Nylon powder has to leave the printer's hopper in portions of about 60 cm³, some 20 layers' worth. This is the drum that carries them from the bin, under its own axis, and up to a spout.

All positions are from the drum's axis, which is level. The bin's bowl wraps round underneath at a radius of 66 mm. It ends on the spout's side in a lip 66 mm out and 12 mm up, beyond which a chute falls away. The bin's end walls are 200 mm apart. A 3 mm aluminium cap of the drum's own outline closes each end of it, and each cap needs 0.5 mm to the wall. The shaft between the caps is a hexagon 10 mm across flats.

It turns at 10 rpm in one direction. The geared motor gives 5 N m at most, which a lump in the powder may call up. Powder must not collect inside the drum. We make 1,500 printers a year.

Every cross-section of this drum can be the same, so it is extruded in 6063, sawn and machined to 193 mm: 200 less two caps and two gaps. The hollow section needs no milling of flutes from solid bar. It stays bare after the caps are welded on: in an anodising bath, any pinhole in the welds would let acid into the closed cells, to weep out into the powder later.

- **Flutes:** twelve, each about 288 mm² × 193 mm = 56 cm³.
- **Tooth shape:** one face is radial, the other a long slope. Powder rides up on the slope, and as the tooth passes the lip this face falls about 35° toward the chute. A radial face would there tilt 10° back and hold the powder.
- **Tips:** rounded to R1 at a radius of 63.6 mm, 2.4 mm clear of the bowl.
- **Inside:** a 2.5 mm wall, four ribs and a 28 mm hub. A jam puts 5 N m / 0.0636 m = 79 N on a tip.
- **Bore:** a hexagon of 10.3 mm, so that the shaft slides in and still drives.

The part in CadQuery (millimetres):

```python
"""Feeder rotor."""

from math import cos, pi, sin
import cadquery as cq

GAP = 0.5  # between each cap and the bin's end wall
BIN_Y = (135, 335)
ROTOR_R = 64
FLUTES = 12
ROTOR_HEX = 10
ROTOR_CAP_T = 3
ROTOR_END, ROTOR_ROOT = ROTOR_CAP_T + GAP, 47.5

BIN_HALF = (BIN_Y[1] - BIN_Y[0]) / 2


def rotor_teeth():
    return [(r * cos(2 * pi * k / FLUTES), r * sin(2 * pi * k / FLUTES)) for k in range(FLUTES) for r in (ROTOR_R + 1, ROTOR_ROOT)]


def rotor_body(length):
    """A fluted drum, 56 cm3 a flute. As a tooth passes the lip, its face slopes 35 degrees down to the spout."""
    hub, root, wall, teeth = 14, ROTOR_ROOT, 2.5, rotor_teeth()
    end = cq.Workplane("XZ", origin=(0, length / 2, 0))

    drum = end.polyline(teeth).close().extrude(length).edges("|Y").fillet(1)
    hollow = end.polyline(teeth).close().offset2D(-wall, "intersection").extrude(length)
    core = end.circle(hub).extrude(length)
    spoke = end.rect(2 * root - 3, wall).extrude(length)
    cross_spoke = end.rect(wall, 2 * root - 3).extrude(length)
    bore = (
        end.polygon(6, (ROTOR_HEX + 0.3) / cos(pi / 6))
        .extrude(length)
        .rotate((0, 0, 0), (0, 1, 0), 30)
    )
    return drum.cut(hollow).union(core).union(spoke).union(cross_spoke).cut(bore)


result = rotor_body(2 * (BIN_HALF - ROTOR_END))
```
